Two camera pods sit on the ends of a patrol robot's tilt shaft, one on the left and one on the right. Design the pod's body, if possible as one part for both sides; 240 a year. Datum: the pod's centre, on the shaft's axis.

- Shaft: 25 mm diameter, its end face 41 mm from the datum. The face has four M3 threads and two 3 mm dowels on a 19 mm circle, the dowels ahead and behind, midway between threads, and a 13 mm bore for two 3 mm leads.
- Covers close front and back, 74 mm from the datum, each on a gasket pressed to 0.8 mm, with M3 screws on 68 × 44 mm.
- Camera: 50 mm wide, from 22 mm below to 32 mm above the datum, 129 mm long with its lens.
- Sunshade: flat side 46 mm out, opposite the shaft, with two M3 screws 4 mm low, 22 mm ahead and 58 mm behind.
- Torque: 8 N m. Driving rain.

The pod has the same section all along, with bosses for the covers' screws and pads for shaft and sunshade. Extruding it in 6063 puts all of them in at once; milling them from solid would be slow for 240 pieces.

The section is a 96 mm circle with two flats and 3 mm walls (2.1 mm at the 13 flutes below), which clears the camera. It is sawn to 146.4 mm, so that the gaskets fit at both ends. The shaft's pad is 9.5 mm thick: a socket 5 mm deep and a floor of 4.5 mm. A groove in the socket takes an O-ring that lies outside all the floor's holes and keeps rain from them. On jamming, each dowel carries 8/0.019 = 420 N, or 35 MPa on 4 mm of floor.

A 25 mm hole opposite lets a driver reach the shaft's screws. A rubber plug then shuts it against the rain; it has no flange, for the hole runs over the pad's edge and its rim is stepped by 3 mm. Four sunshade threads instead of two let the tube turn round for the other side.

CAD program (build123d, mm):

```python
"""Pod tube."""

from math import atan2, degrees, hypot
from build123d import *

PITCH = {3: 0.5, 4: 0.7, 5: 0.8, 6: 1, 6.35: 1.27, 8: 1.25, 10: 1.5, 12: 1.75}  # ISO coarse threads; 6.35 is 1/4-20 UNC
CLEAR = {3: 3.4, 4: 4.5, 5: 5.5, 6: 6.6, 8: 9, 10: 11}  # ISO 273 medium holes
SHAFT_D = 25
TILT_WAY_D = 12
DOWEL_D = 3
POD_R = 48
POD_FLAT = 43
POD_PAD = 46
POD_HALF = 74
POD_WALL, POD_PORTS, POD_PCD, POD_ACCESS, SHIELD_PAD = 3, (68, 44), 19, 25, 9
POD_SINK, POD_FLOOR, POD_PAD_W = 5, 4.5, 32  # socket for the tilt shaft, and the pad that holds it
POD_GROOVE = (27.4, 2)
POD_RING_AT = 2.7
GASKET_GAP = 0.8
RIBS = 13
RIB_STEP = 9
FLUTE_D = 3
FLUTE_R = 48.6
SHIELD_SCREWS = (-22, 58)
SHIELD_SCREW_Z = -4
X, Y, Z = Vector(1, 0, 0), Vector(0, 1, 0), Vector(0, 0, 1)
SIDES = (-1, 1)


def at(point, way=Z, across=None):
    """A place whose z points along way."""
    return Location(Plane(Vector(point), x_dir=across, z_dir=way))


def sunk(places, depth):
    return [p * Pos(0, 0, -depth) for p in places]


def within(frames, places):
    return [f * p for f in frames for p in places]


def ring(pcd, count, z=0, first=0, way=Z):
    return [Rot(0, 0, first + k * 360 / count) * at((pcd / 2, 0, z), way) for k in range(count)]


def grid(size, z=0, centre=(0, 0), way=Z):
    return [at((centre[0] + a * size[0] / 2, centre[1] + b * size[1] / 2, z), way) for a in SIDES for b in SIDES]


def row(count, pitch):
    return [(k - (count - 1) / 2) * pitch for k in range(count)]


def outline(corners, plane=Plane.XZ):
    """A sketch through corners; a third number chamfers its corner."""
    points = []
    for before, corner, after in zip([corners[-1], *corners], corners, [*corners[1:], corners[0]]):
        here = Vector(corner[:2])
        points += [here + (Vector(p[:2]) - here).normalized() * corner[2] for p in (before, after)] if len(corner) > 2 else [here]
    return Face(Wire.make_polygon([plane.from_local_coords(p) for p in points]))


def rod(d, z0, z1, places=(Location(),), mode=Mode.ADD):
    with Locations(*sunk(places, -(z0 + z1) / 2)):
        Cylinder(d / 2, abs(z1 - z0), mode=mode)


def span(size, centre=0):
    return centre - size / 2, centre + size / 2


def drill(places, d, depth, above=0):
    rod(d, -depth, above, places, Mode.SUBTRACT)


def tap(places, d, depth):
    """Blind threads, drilled three pitches deeper."""
    core, floor = (d - PITCH[d]) / 2, depth + 3 * PITCH[d]
    hole = Solid.revolve(outline([(0, 0), (d / 2, 0), (d / 2, -depth), (core, -depth), (core, -floor), (0, -floor - 0.6 * core)]), 360, Axis.Z)
    with Locations(*places):
        add(hole, mode=Mode.SUBTRACT)


POD_SEAT = at((POD_SINK - POD_PAD, 0, 0), X, Y)
POD_SCREWS, POD_DOWELS = within([POD_SEAT], ring(POD_PCD, 4, POD_FLOOR, 45)), within([POD_SEAT], ring(POD_PCD, 2, POD_FLOOR))
POD_RING = POD_SEAT * Pos(0, 0, -POD_RING_AT)
FLUTES = [Rot(0, 0, a - 90) * Pos(FLUTE_R, 0, 0) for a in row(RIBS, RIB_STEP)]
POD_FRONT, POD_REAR = at((0, -POD_HALF, 0), -Y, X), at((0, POD_HALF, 0), Y, -X)
POD_BOSSES = [Rot(0, 0, degrees(atan2(b * POD_PORTS[1], a * POD_PORTS[0]))) * Pos(hypot(*POD_PORTS) / 2, 0) for a in SIDES for b in SIDES]
POD_ENDS = sunk([POD_FRONT, POD_REAR], GASKET_GAP)
SHIELD_TAPS = [at((POD_PAD, s * y, SHIELD_SCREW_Z), X) for y in SHIELD_SCREWS for s in SIDES]  # one tube serves both pods


def pod_face(inset=0):
    """The pod's round section with its two flats."""
    with BuildSketch(mode=Mode.PRIVATE) as sketch:
        Circle(POD_R - inset)
        Rectangle(2 * (POD_FLAT - inset), 2 * POD_R + 2, mode=Mode.INTERSECT)
    return sketch.sketch


def pod_wall():
    """The pod's wall, ribbed below, with its four screw bosses."""
    with BuildSketch(mode=Mode.PRIVATE) as sketch:
        add(pod_face())
        add(pod_face(POD_WALL), mode=Mode.SUBTRACT)
        with Locations(*(p * Pos(1.5, 0) for p in POD_BOSSES)):
            SlotOverall(10, 7)
        with Locations(*FLUTES):
            Circle(FLUTE_D / 2, mode=Mode.SUBTRACT)
    return sketch.sketch


def pod_section():
    """The extrusion: with a pad for the shaft and a pad for the sunshield."""
    with BuildSketch(mode=Mode.PRIVATE) as sketch:
        add(pod_wall())
        with Locations((-POD_PAD, 0)):
            Rectangle(POD_SINK + POD_FLOOR, POD_PAD_W, align=(Align.MIN, Align.CENTER))
        with Locations((POD_PAD - SHIELD_PAD / 2, SHIELD_SCREW_Z)):
            Rectangle(SHIELD_PAD, 20)
    return sketch.sketch


with BuildPart() as part:
    extrude(Plane.XZ * pod_section(), POD_HALF - GASKET_GAP, both=True)
    drill([POD_SEAT], SHAFT_D + 0.1, POD_SINK)
    rod(POD_GROOVE[0], *span(POD_GROOVE[1]), [POD_RING], Mode.SUBTRACT)  # its O-ring keeps the rain from all the holes in the socket's floor
    drill([POD_SEAT], TILT_WAY_D, 0, POD_FLOOR)
    drill(POD_SCREWS, CLEAR[3], POD_FLOOR)
    drill(POD_DOWELS, DOWEL_D + 0.02, POD_FLOOR)
    drill([at((POD_PAD, 0, 0), X)], POD_ACCESS, SHIELD_PAD)  # for the driver, under the sunshield
    tap(SHIELD_TAPS, 3, 5.5)
    tap(within(POD_ENDS, grid(POD_PORTS)), 3, 9)

result = part.part
```
